- A drone's propeller blade swings on this piece when it is folded, and pulls on it in flight.
- Datum: the hub's flat seat. The stack on it is a 0.5 mm shim, the blade's 7 mm plastic eye, a second 0.5 mm shim and a disc spring.
- The holes in blade, shims and spring are 8.2 mm.
- The spring is 0.4 mm thick and 0.9 mm high when free. It should press with about 130 N, which it does at 0.65 mm.
- A clamp cap lies on top, drawn down by an M4 screw through the middle. The hub's own shoulder ends 8.55 mm above the seat.
- Pull at full speed: 1,500 N, square to the axis.
- Wet with pesticide.
- 1,200 a year.

The M4 screw must be tight while the blade still swings, so the clamp force has to bypass the blade. This sleeve takes it. Its length is the stack plus the spring's working height: 0.5 + 7 + 0.5 + 0.65 = 8.65 mm. That stands 0.1 mm above the hub's shoulder, so the cap bears on the sleeve first.

The outside is 8 mm, which turns freely in the 8.2 mm holes. It spreads the pull over the plastic eye at 1500 / (8 x 7) = 27 MPa; directly on a 4 mm screw it would be 54 MPa. The bore is 4.1 mm.

It is turned from stainless steel 303, which machines well and needs no plating that the blade could wear through. Both ends are faced, since the length sets the spring's force.

CAD program (CadQuery, mm):

```python
"""Blade sleeve."""

import cadquery as cq

ROOT_T = 7
JOURNAL_D, WASHER_T, SPRING_GAP = 8, 0.5, 0.65  # each blade swings on a sleeve, between shims, under a disc spring
JOURNAL_L = ROOT_T + 2 * WASHER_T + SPRING_GAP


def make_blade_sleeve():
    return cq.Workplane("XY").circle(JOURNAL_D / 2).circle(2.05).extrude(JOURNAL_L)


result = make_blade_sleeve()
```
